Three live bus contacts at 100 mm centres sit on a flat moulded base behind a plug-in feeder unit, and this cover holds them there and insulates them at 600 V: bare phases 25.4 mm apart in air and 50.8 mm over surfaces, and 25.4 mm to earth. Each contact with its spring is 40.8 mm wide and 22 mm high, floats 2.5 mm vertically, has the top of its floor 6 mm off the base, and has a 24 mm wide tab up to 36 mm above centre, where two welded leads reach 13.1 mm off the base; its jaw stands free toward the bus. The base has 5 mm spigots, 2 mm high, 33 mm either side of the middle, and holes at 50 mm for M5 pan head screws, on washers 10 mm across and 1 mm thick, into the earthed panel; drawing the unit off pulls each contact with 70 N, and we need 2,000 a year.

Distance does most of the insulating. Separate pockets 42 mm wide at 100 mm centres leave 58 mm between phases, and 26 mm along the joint from a pocket to the screw hole. Glass-filled polyester (BMC) is stiff, insulates and stands heat. It is compression moulded with draft, and all hollows open along the draw.

- **Pockets:** the 4 mm walls are 22 mm deep and give the contact its float.
- **Keeper ribs:** one in each pocket ends 0.5 mm above the contact's floor and holds it when the unit is drawn.
- **Long rib, 12 mm high:** it keeps the tension under the 70 N pulls near 10 MPa. The 4 mm web alone would see 70 x 50 / 64 = 55 MPa.
- **Hoods:** 16 mm high inside and ending 43 mm above centre, they cover tabs and welds.
- **Sleeves:** their rims stand 6 mm above the screws' heads.
- **Spigot seats:** 5.5 mm across, they locate the cap.

CAD program (CadQuery, mm):

```python
"""Stab cap. Three hooded pockets on a ribbed web, and two sleeves that shroud the screws. Origin: on the base's face, in the middle; z points to the bus, y up."""

from math import radians, tan
import cadquery as cq

DRAFT, SHUT_DRAFT, MOULD_R, ROOT_R = 1, 5, 1, 0.5
STAB_PITCH = 100
STAB_T = 2
STAB_ROOT = 22
STAB_SHOULDER = 9
STAB_TAB, STAB_FLOAT, STAB_LIFT = (24, 24), 2.5, 0.5
STAB_SWAY, STAB_ROCK_ROOM = 0.7, 0.8  # the room beside its tab, and over it
BACKUP_T = 1.5
BLOCK_WALL = 4
RAIL_H = 2.5
SLEEVE_D = 19
SLEEVE_BORE = 12
SLEEVE_H = 16
SPIGOT, SPIGOT_PITCH, SPIGOT_PLAY = (5, 2), 66, 0.25  # between the sleeves and the middle pocket
CAP_WEB, CAP_H, POCKET_W, KEEPER, VENT_H = 24, 22, 42, (3, 6), 1.5
CAP_RIB_H = 12  # carries the pull of drawing the stabs to the screws
HOOD_Y, HOOD_H, HOOD_WALL = 43, 16, 3  # covers the tab and the leads' welds
STAB_FLOOR = RAIL_H + BACKUP_T
POCKET_L = STAB_ROOT + STAB_FLOAT + 2 * tan(radians(DRAFT)) * (STAB_FLOOR + STAB_SHOULDER)
NOTCH_W, NOTCH_H = STAB_TAB[0] + 2 * (STAB_SWAY + MOULD_R), STAB_FLOOR + STAB_T + STAB_ROCK_ROOM
KEEPER_H = STAB_FLOOR + STAB_T + STAB_LIFT
BLOCK_HOLE = 6.5
SCREW_SEAT = 6


def about(middle, width):
    return (middle - width / 2, middle + width / 2)


def drafted(u, v, height, radius=0, angle=DRAFT):
    """A moulded prism over the spans u and v that narrows along z."""
    profile = cq.Sketch().rect(abs(u[1] - u[0]), abs(v[1] - v[0]))
    if radius:
        profile = profile.vertices().fillet(radius)
    return (
        cq.Workplane("XY", origin=(sum(u) / 2, sum(v) / 2, 0))
        .placeSketch(profile)
        .extrude(height, taper=angle)
    )


def drafted_rounds(places, d, height, angle=DRAFT):
    return cq.Workplane("XY").pushPoints(places).circle(d / 2).extrude(height, taper=angle)


BLOCK_SCREWS_X = (-STAB_PITCH / 2, STAB_PITCH / 2)
STABS_X = (STAB_PITCH, 0, -STAB_PITCH)  # phases A, B, C: left to right from the front
SLEEVES = [(x, 0) for x in BLOCK_SCREWS_X]
SPIGOTS = [(x, 0) for x in about(0, SPIGOT_PITCH)]


def cap_rooms():
    """What is hollow toward the base: each pocket with a notch and a hood for the stab's tab above and a vent below, and the seats on the spigots."""
    room = drafted(about(0, POCKET_W), about(0, POCKET_L), CAP_H, MOULD_R)
    for s, height in ((1, NOTCH_H), (-1, VENT_H)):
        room = room.union(
            drafted(about(0, NOTCH_W), (0, s * (POCKET_L / 2 + 2 * BLOCK_WALL)), height, MOULD_R, SHUT_DRAFT)
        )
    room = room.union(
        drafted(
            about(0, NOTCH_W + 2 * ROOT_R),
            (POCKET_L / 2 + BLOCK_WALL, HOOD_Y + BLOCK_WALL),
            HOOD_H,
            MOULD_R,
            SHUT_DRAFT,
        )
    )
    # a keeper rib over the stab's floor holds it in when the bucket is drawn
    keeper = drafted(about(0, KEEPER[0]), about(-POCKET_L / 2, 2 * KEEPER[1]), CAP_H - KEEPER_H, ROOT_R)
    room = room.cut(keeper.mirror("XY").translate((0, 0, CAP_H)))

    rooms = drafted_rounds(SPIGOTS, SPIGOT[0] + 2 * SPIGOT_PLAY, SPIGOT[1] + SPIGOT_PLAY, SHUT_DRAFT)
    rooms = rooms.union(drafted_rounds(SLEEVES, BLOCK_HOLE - 2 * SPIGOT_PLAY, SCREW_SEAT))
    for x in STABS_X:
        rooms = rooms.union(room.translate((x, 0, 0)))
    return rooms


def is_rounded(edge):
    """The rims of the pockets and sleeves, and their roots on the web."""
    c = edge.Center()
    rim = min(abs(c.z - CAP_H), abs(c.z - SLEEVE_H)) < 0.01
    root = abs(c.z - BLOCK_WALL) < 0.01 and abs(c.y) < 0.01
    return rim or root


hood = (
    drafted(about(0, NOTCH_W + 2 * (ROOT_R + HOOD_WALL)), (0, HOOD_Y), HOOD_H + HOOD_WALL, angle=SHUT_DRAFT)
    .faces(">Z")
    .edges("|Y")
    .fillet(HOOD_WALL)
)
rib = (
    drafted(about(0, 2 * STAB_PITCH), about(0, BLOCK_WALL), CAP_RIB_H)
    .faces(">Z")
    .edges("|X")
    .fillet(MOULD_R)
)

cap = drafted(about(0, 2 * STAB_PITCH), about(0, CAP_WEB), BLOCK_WALL)
for x in STABS_X:
    cap = cap.union(
        drafted(about(x, POCKET_W + 2 * BLOCK_WALL), about(0, POCKET_L + 2 * BLOCK_WALL), CAP_H, BLOCK_WALL)
    )
cap = cap.union(drafted_rounds(SLEEVES, SLEEVE_D, SLEEVE_H))
cap = cap.edges().filter(is_rounded).fillet(MOULD_R)
for x in STABS_X:
    cap = cap.union(hood.translate((x, 0, 0)))
cap = cap.union(rib)

bores = drafted_rounds(SLEEVES, SLEEVE_BORE, SLEEVE_H - SCREW_SEAT)
cap = cap.cut(bores.mirror("XY").translate((0, 0, SLEEVE_H)))
cap = cap.cut(cap_rooms())

result = cap
```
